In a hand-worked dividing head, a worm turns the spindle. This part takes the worm's end thrust and sets its end float.

- It goes in from outside, through an M20 × 1.5 tapped hole in a 20 mm iron wall.
- The worm's end face lies 20.5 mm in from the wall's outer face. It is 10 mm across, with an 8.4 mm flat.
- The worm's axis lies 4 mm off the hole's axis. Its direction changes as the mesh is adjusted, and the flat needs full support throughout.
- End float must be settable to about 0.03 mm from outside, with a hand tool.
- A brass-tipped M5 set screw reaches the hole from the side, 10.5 mm in from the outer face.
- Thrust is up to 800 N, from 20 Nm on a worm wheel of 25 mm pitch radius.
- Nothing may stand out beyond the outer face.
- Oil and fine chips are present.
- 1,500 a year.

The worm turns against this part under 800 N, and its end float has to be set finely from outside. A screwed plug does both jobs. It is turned from 11SMnPb30 and blackened, with the nose case-hardened against the rubbing worm.

The worm sits 4 mm off centre, so its 8.4 mm flat reaches 4 + 4.2 = 8.2 mm from the plug's axis. The 18 mm nose has a flat of 8.7 mm radius, which supports the worm wherever the mesh is set. Pressure is 800 N / 55.4 mm² = 14.4 MPa. The nose is also small enough to pass through the tapped hole.

The M20 × 1.5 thread is 17 mm long, so the set screw lands well within it. Its brass tip locks the thread without bruising it. With this pitch, 7° of turn moves the nose 0.03 mm. The plug is 20 mm long and ends 0.5 mm below the wall's face, where a 2 × 2 mm slot takes a screwdriver.

CAD program (OpenSCAD, mm):

```openscad
// Worm plug. z = 0 is its slotted end, 0.5 mm inside the wall's outer face; z runs inward to the worm.

$fn = 96;

plug_d = 20;
plug_l = 20;
plug_slot = 2;
plug_nose = 18;  // its hardened nose takes the worm's thrust
plug_thread_l = 17;

foot_chamfer = 1;
thread_chamfer = 0.9;
nose_chamfer = 0.3;

eps = 0.01;

module plug_profile() {
    r = plug_d / 2;
    nose_r = plug_nose / 2;
    polygon([
        [0, 0],
        [r - foot_chamfer, 0],
        [r, foot_chamfer],
        [r, plug_thread_l - thread_chamfer],
        [r - thread_chamfer, plug_thread_l],
        [nose_r, plug_thread_l],
        [nose_r, plug_l - nose_chamfer],
        [nose_r - nose_chamfer, plug_l],
        [0, plug_l]
    ]);
}

module plug() {
    difference() {
        rotate_extrude() plug_profile();
        translate([-plug_d / 2 - 1, -plug_slot / 2, -eps])
            cube([plug_d + 2, plug_slot, plug_slot + eps]);
    }
}

plug();
```
